I need the piece that closes the rear end of a track tensioner's housing and takes the thrust of its setting screw. The housing is a square steel tube, 70 x 70 with 4 mm walls, and your piece is welded to its end face. Take the tube's axis at that face as datum. An M16 screw runs along the axis through your piece and pushes a spring assembly forward inside the tube; a lock nut, 24 across flats, sits behind. At full recoil the spring pushes back with 8.0 kN. The tube's underside lies on a frame, so nothing may stand below it. Wet, salty, gritty work on a tracked crawler. 60 a year.

The piece has to hold a thread against 8.0 kN and pass that force into a thin tube. I make it a 65 mm square, 20 mm thick, sawn from S235 flat bar, since a plain block with one hole needs no cut outline.

The thickness gives the M16 thread 1.25 diameters of engagement. Over π × 14 × 20 mm the load is about 9 MPa, so mild steel is enough and no nut has to be welded in.

At 65 mm the block overlaps the tube's 62 mm opening by 1.5 mm a side and stays 2.5 mm inside its outside faces. That ledge takes a fillet weld across the top and down both sides, and the block stays clear of the frame below. The hole is drilled and tapped after welding, so heat can't distort the thread. The block is painted with the chassis.

CAD program (CadQuery, mm):

```python
"""Tension end."""

import cadquery as cq

HOUSING = 70
HOUSING_END_T = 20

result = (
    cq.Workplane("XY")
    .rect(HOUSING - 5, HOUSING - 5)
    .circle(16 / 2)
    .extrude(HOUSING_END_T)
)
```
